Front shell of a toy robot's claw hand, 100,000 a year; the hand holds a 20 g accessory. Origin: wrist centre on the front/back seam, X sideways, Y up.

- Forearm: end wall from Y 10 to 11.8, with a 13.25 mm hole that closes round the hand. A rib inside it, Y 14.8 to 16.1, starts 2 mm behind the seam. The wrist must turn 90° each way and stop there.
- Cuff, fixed to the forearm: from Y 0.35 to 9.85, bore 17.25 mm, with a 17 x 2 O-ring as wrist friction.
- Fingers: three, 5.9 mm thick each, stacked evenly across the seam, with 5.25 mm holes at (-12.3, -14). They don't move.
- Thumb: 9 mm wide, bore 5.25 mm at (10.8, -6), swinging 30°. It must hold where it is put, with 0.01 N m.
- Back shell: brings screws at (-5.5, -5) and through the thumb's pivot.

The thumb's pivot screw can also set its friction. A 5 mm post crosses the seam through the thumb's bore, and shoulders 8.98 mm apart pinch the 9 mm thumb. The post stops 0.3 mm short of its seat, so the screw can draw the cheeks that much closer.

At the wrist a 17 mm neck turns in the cuff's O-ring. Above it the neck narrows to 13 mm for the forearm's hole and widens again to 17 mm, which holds the hand on. A lug 4 mm wide on top, on this shell only, meets the forearm's rib after 90° either way.

The palm is hollowed to 8.95 mm from the seam, half of the fingers' stack plus 0.1. A 4.8 mm peg and an opening in the lower wall, cut to the fingers' outline, locate them but alone don't keep them still: with about 0.1 mm beside them in the opening and as much round the peg, only 4 mm higher, loose fingers can swing 4 to 6° in all, which is 2 to 3 mm at their tips. So they are cemented at assembly, ABS to ABS: the first flat on this shell's palm floor, and each of the others on the one before. These faces touch, whereas a solvent cement doesn't reliably fill the gap round the peg. The third finger lies wholly behind the seam, where only the back shell's own peg and opening locate it, so that shell goes on before the cement sets. About 1.65 mm of wall remains outside.

It is an ABS moulding that parts on the seam, which cuts neck and wrist in half and avoids side cores.

The part in FreeCAD (millimetres):

```python
"""Claw front."""

import math
import FreeCAD as App
import Part
from FreeCAD import Vector

WALL = 1.8
THIN = 1.6  # wall of the smaller shells
DRAFT, RIB_DRAFT = 1, 0.6
PLAY = 0.1  # a side, where pieces locate each other
FAR, DEEP = 45, 40  # reach of cuts and ribs: beyond the deepest shell
PILOT = 1.9
BOSS, SHOULDER = 5, 7
SPIGOT = 1  # a boss enters its tower
WRIST_DROP = 66  # from the elbow
THUMB_SWING = 30
CLAW_ARM_END = -56
JOURNAL = 13
WRIST_NECK = 17
PALM = [(-15.5, 0), (-18.5, -7, 4), (-18.7, -16.5, 3), (-13, -20.3, 3), (-5.5, -18.5, 2), (-2.5, -12, 2), (2.5, -8.6), (7, -9.6), (11.5, -11, 3), (16.6, -7.5, 2), (16.6, 0)]
PALM_HALF, KNUCKLE, CLAW_SCREW = 10.6, (-12.3, -14), (-5.5, -5)
PALM_PLATE = [(-14.8, -0.6), (-2, -0.6), (-5.6, -11, 3), (-5, -15.6), (-6.8, -17.8), (-12.3, -18.6), (-17, -14), (-17.6, -7.2, 3)]
THUMB_PLATE = [(7.4, -1.2), (13.6, -1.2), (15.4, -7.6), (11.4, -10.2), (6.2, -7.4)]
FINGER = [(-16.3, -9.8, 2), (-16.3, -18), (-14.8, -21), (-14, -26.5, 3), (-9, -30.5), (0, -33.3), (7, -34.3, 2), (10.8, -32.3, 1.6), (11, -28.3, 1.6),
          (4.5, -29), (-1.5, -26), (-6, -21), (-7.8, -17), (-7.8, -9.8, 2)]
FINGER_T = 5.9
FINGER_PEG = 5
THUMB_FLANK = 4
THUMB_AT, THUMB_OPEN, THUMB_HALF = (10.8, -6), 22, 4.5
THUMB_GRIP, THUMB_TAKE_UP = 0.01, 0.3  # its screw can draw the cheeks this much closer
WRIST_LUG = 2  # half width


def tan(degrees):
    return math.tan(math.radians(degrees))


def oblong(x0, x1, y0, y1):
    return [(x0, y0), (x1, y0), (x1, y1), (x0, y1)]


def outline(points, z=0, inset=0):
    """Lines and arcs round (x, y) or (x, y, corner radius), set in by inset."""
    spots = [complex(*p[:2]) for p in points]
    hand = math.copysign(1, sum((a.conjugate() * b).imag for a, b in zip(spots, spots[1:] + spots[:1])))
    corners = []
    for k, p in enumerate(spots):
        come, go = ((b - a) / abs(b - a) for a, b in ((spots[k - 1], p), (p, spots[(k + 1) % len(spots)])))
        turn = math.atan2((go / come).imag, (go / come).real)
        left = 1j * (come + go) / abs(come + go)
        p += hand * inset * left / math.cos(turn / 2)
        if len(points[k]) < 3:
            corners.append([p])
            continue
        radius = max(points[k][2] - inset * hand * math.copysign(1, turn), 0.3)
        reach = radius * math.tan(abs(turn) / 2)
        corners.append([p - come * reach, p + left * math.copysign(radius / math.cos(turn / 2) - radius, turn), p + go * reach])
    corners = [[Vector(p.real, p.imag, z) for p in corner] for corner in corners]
    edges = []
    for here, there in zip(corners, corners[1:] + corners[:1]):
        if len(here) == 3:
            edges.append(Part.Arc(*here).toShape())
        edges.append(Part.LineSegment(here[-1], there[0]).toShape())
    return Part.Wire(edges)


def prism(points, z0, z1, draft=0, inset=0):
    """The outline from z0 to z1, narrowing toward z1 by draft (widening, if that is negative)."""
    if not draft:
        return Part.Face(outline(points, z0, inset)).extrude(Vector(0, 0, z1 - z0))
    return Part.makeLoft([outline(points, z0, inset), outline(points, z1, inset + abs(z1 - z0) * tan(draft))], True, True)


def peg(at, d, z0, z1, draft=0):
    """A round pin, d across at z0, narrowing toward z1 by draft."""
    foot, height = Vector(*at, z0), z1 - z0
    if not draft:
        return Part.makeCylinder(d / 2, height, foot)
    return Part.makeCone(d / 2, d / 2 - height * tan(draft), height, foot)


def lying(profile):
    """The profile (radius, y) revolved about Y, with its seam underneath."""
    face = Part.Face(outline(profile)).rotated(Vector(0, 0, 0), Vector(0, 1, 0), 90)
    return face.revolve(Vector(0, 0, 0), Vector(0, 1, 0), 360)


def above(solid):
    return solid.common(Part.makeBox(600, 600, 2 * FAR, Vector(-300, -300, 0)))


# Down from the wrist
r, flange = JOURNAL / 2, WRIST_NECK / 2
neck, top = WRIST_DROP + CLAW_ARM_END - 0.2, WRIST_DROP + CLAW_ARM_END + WALL + 0.25
inside = 1.5 * FINGER_T + PLAY  # the fingers are cemented to the front's floor and to one another

outside = prism(PALM, 0, PALM_HALF, DRAFT).multiFuse([
    prism(PALM_PLATE, PALM_HALF - 1, PALM_HALF + 0.6),
    peg(KNUCKLE, 10.4, PALM_HALF - 1, PALM_HALF + 1.4, 5),
    prism(THUMB_PLATE, PALM_HALF - 1, PALM_HALF + 0.4),
    peg(THUMB_AT, 5.6, PALM_HALF - 1, PALM_HALF + 1, 5),
    above(lying([(0, -1), (flange, -1), (flange, neck - 0.05), (r, neck), (r, top), (flange, top + 0.05), (flange, top + 2), (0, top + 2.1)])),
    prism(oblong(-WRIST_LUG, WRIST_LUG, top + 1, top + 4.4), 0, flange - 0.3, RIB_DRAFT),  # meets the forearm's stop
])
outside = outside.cut(peg(KNUCKLE, 7, PALM_HALF + 0.6, FAR).cut(Part.makeSphere(3.6, Vector(*KNUCKLE, PALM_HALF - 1.8))))
outside = outside.cut(peg(THUMB_AT, 2.8, PALM_HALF + 0.5, FAR))

flank = THUMB_FLANK + 0.05
slot = prism(oblong(-flank, flank, -14, 0), -1, THUMB_HALF + PLAY, RIB_DRAFT)
slots = [slot.rotated(Vector(0, 0, 0), Vector(0, 0, 1), turn).translated(Vector(*THUMB_AT, 0)) for turn in (THUMB_OPEN, THUMB_OPEN - THUMB_SWING)]
hollow = prism(PALM, -1, inside, DRAFT, THIN).multiFuse([
    lying([(0, -3), (flange - THIN, -3), (flange - THIN, neck - WALL), (r - THIN, neck - THIN), (r - THIN, top + 6), (0, top + 6)]),
    prism(FINGER, -1, inside, RIB_DRAFT, -0.15),
    *slots,
    peg(THUMB_AT, 2 * flank + 0.3, -1, THUMB_HALF + PLAY, RIB_DRAFT),
])
hollow = hollow.cut(peg(KNUCKLE, FINGER_PEG - 0.2, 0.2, DEEP, -RIB_DRAFT).cut(peg(KNUCKLE, 2.2, 0, FAR, RIB_DRAFT)))

# Bosses for thread-forming screws: their spigots pass the parting, their roots are buried in the floor
gap = THUMB_HALF - THUMB_GRIP  # half of what the thumb's screw clamps
tips = [(CLAW_SCREW, -SPIGOT), (THUMB_AT, -gap - SPIGOT + THUMB_TAKE_UP)]
root = PALM_HALF - 1
bosses = [peg(at, BOSS, z, root, -RIB_DRAFT) for at, z in tips]
bosses.append(peg(THUMB_AT, SHOULDER, gap, root, -RIB_DRAFT))

# A shell is its outside form less the form of its core
shell = outside.cut(hollow).multiFuse(bosses)
for at, z in tips:
    shell = shell.cut(peg(at, PILOT, z, inside, RIB_DRAFT))

result = shell.removeSplitter()
Part.show(result)
```
